- A service prop swings up under a raised lifting table and must be caught safely by the table. This part does the catching.
- The prop is a flat bar 15 mm thick and 32 mm wide. Its nose tapers to 12 mm over the last 20 mm. It stands 3° off vertical, leaning across the beam, and its pivot bolt holds it in place along the beam.
- Datum: the midline of the steel table beam's underside, which is 50 mm wide, at 253.5 mm to the left of the beam's middle. The nose arrives there, up to 7 mm off towards either edge of the beam.
- Load: the empty table, tray and arms, 0.52 kN downward, with 27 N sideways.
- With the table lowered, there is room for 50 mm below the beam.
- 200 a year.

What matters is that the nose can't miss and can't slide out, since 0.52 kN is a small load for steel. A short piece of channel, open downward, does both across the beam. Its ends are open, since along the beam the prop's pivot bolt holds the nose. I saw 26 mm off a 64 x 28 x 5 mm section in S355 and weld its back to the beam.

Inside it is 54 mm wide. The 12 mm tip therefore enters from 21 mm off either way, three times the expected error. The legs leave 23 mm of depth, so the whole 20 mm taper goes in. The 26 mm length gives the 15 mm bar 5.5 mm to spare on each side.

The back is 7 mm wider than the beam at both edges, which leaves a ledge for the welds. At 28 mm high it stays well within the 50 mm.

CAD program (CadQuery, mm):

```python
"""Prop socket, drawn upside down: z = 0 is the beam's underside, and z points down from it. x runs along the beam."""

import cadquery as cq

CHANNEL = (64, 28, 5)
PROP_SOCKET_L = 26

w, h, wall = CHANNEL
piece = (
    cq.Workplane("XY")
    .box(PROP_SOCKET_L, w, h, centered=(True, True, False))
    .faces(">Z")
    .workplane()
    .rect(PROP_SOCKET_L, w - 2 * wall)
    .cutBlind(-(h - wall))
)

result = piece
```
